In a spring-driven toy motor, this rotating part takes the drive from a slow main wheel and passes it on 5 times faster, after being stepped up 5 times itself. It runs on a fixed steel axle of 1.5 mm. Depths count from the front plate's inner face: the axle's shoulder is at 6.6 mm. The main wheel, nylon, has 50 teeth of module 0.4 (profile shift -0.45) at depths 3.6 to 6.6, on an axis 12 mm above; in front of it that axis carries a spindle 2.4 mm thick. The driven pinion, also nylon, has 10 teeth (shift +0.45) at depths 0.9 to 5, 12 mm below. The main wheel delivers up to 58 N mm, and this part turns at about 120 rpm. 50,000 a year are needed, cheaply.

The centre distances settle the teeth: a 10-tooth pinion for the main wheel and a 50-tooth wheel for the next pinion. Moulding both as one piece saves a joint that would have to carry the torque. Both mates are nylon, so I choose acetal, which runs well against it.

The pinion is the loaded end. It sees 58 / 10 = 5.8 N over 2.9 mm of shared width, about 29 MPa at a tooth root 0.6 mm thick, which acetal bears. Its shift of +0.45 thickens those roots.

The wheel is 1.5 mm thick and sits 0.7 mm in front of the main wheel. Its 10.25 mm tip radius passes the 2.4 mm spindle with 0.55 mm to spare. A short boss reaches toward the front plate, leaving 0.2 mm of end play in all, and the bore is 1.62 mm. The gate stands in a notch 0.5 mm deep in the boss's end, so its stub can't rub on the plate.

CAD program (CadQuery, mm):

```python
"""Second wheel. Wheel and pinion in one.

The axle lies along z, which runs from front to back; z = 0 is 7 mm behind the front plate's inner face, so depth = z + 7. y is up.
"""

import math
import cadquery as cq

MODULE, PRESSURE_ANGLE, SHIFT, BACKLASH = 0.4, 20, 0.45, 0.05    # backlash: off each tooth
WHEEL_TEETH = 50
PINION_TEETH = 10
PINION_R, WHEEL_R = (1.6, 2.5), (9.3, 10.25)    # root, tip
PLATE_Y = 7
PIVOT_D = 1.5
HUB_PLAY = 0.12
END_PLAY = 0.1
SHOULDER_Y = PLATE_Y - END_PLAY
AXLE_SHOULDER_Y = -0.4
MAIN_HUB_R = 3.8
SECOND_WHEEL_Y, SECOND_PINION_Y = (-5.6, -4.1), (-4.1, AXLE_SHOULDER_Y - END_PLAY)
BOSS_R = 1.55
GATE_WIDTH = 1.4
GATE_DEPTH = 0.5


def polar(r, degrees):
    return r * math.cos(math.radians(degrees)), r * math.sin(math.radians(degrees))


def tooth_half(teeth, r):
    """Half the angle that a pinion's or wheel's tooth takes at the radius r, in radians."""
    pitch, pressure = MODULE * teeth / 2, math.radians(PRESSURE_ANGLE)
    involute = lambda a: math.tan(a) - a
    thick = MODULE * (math.pi / 2 + 2 * (SHIFT if teeth == PINION_TEETH else -SHIFT) * math.tan(pressure)) - BACKLASH
    return thick / (2 * pitch) + involute(pressure) - involute(math.acos(min(pitch * math.cos(pressure) / r, 1)))


def gear(teeth, span, turn):
    """Teeth from one depth to another: radial up to the base circle, involute beyond. The first tooth lies at the angle turn."""
    root, tip = PINION_R if teeth == PINION_TEETH else WHEEL_R
    base = MODULE * teeth / 2 * math.cos(math.radians(PRESSURE_ANGLE))
    middle = base + 0.4 * (tip - base)
    at = lambda k, s, r: polar(r, turn + 360 * k / teeth + s * math.degrees(tooth_half(teeth, r)))
    profile = cq.Workplane("XY", origin=(0, 0, span[0])).moveTo(*at(0, -1, root))
    for k in range(teeth):
        if k > 0:
            profile = profile.lineTo(*at(k, -1, root))
        profile = (
            profile
            .lineTo(*at(k, -1, base))
            .threePointArc(at(k, -1, middle), at(k, -1, tip))
            .lineTo(*at(k, 1, tip))
            .threePointArc(at(k, 1, middle), at(k, 1, base))
            .lineTo(*at(k, 1, root))
        )
    return profile.close().extrude(span[1] - span[0])


boss = (
    cq.Workplane("XZ")
    .polyline([
        (0, -SHOULDER_Y),
        (BOSS_R + 0.2, -SHOULDER_Y),
        (BOSS_R + 0.4, SECOND_WHEEL_Y[0]),
        (0, SECOND_WHEEL_Y[0]),
    ])
    .close()
    .revolve(360, (0, 0), (0, 1))
)
bore = cq.Workplane("XY").circle((PIVOT_D + HUB_PLAY) / 2).extrude(PLATE_Y, both=True)

# From the axle outward, in the end of the boss
gate_notch = (
    cq.Workplane("XY", origin=(0, 0, -SHOULDER_Y))
    .box(MAIN_HUB_R + 0.2, GATE_WIDTH, GATE_DEPTH, centered=(False, True, False))
)

result = (
    gear(WHEEL_TEETH, SECOND_WHEEL_Y, -90)
    .union(gear(PINION_TEETH, SECOND_PINION_Y, 90 + 180 / PINION_TEETH))
    .union(boss)
    .cut(bore)
    .cut(gate_notch)
)
```
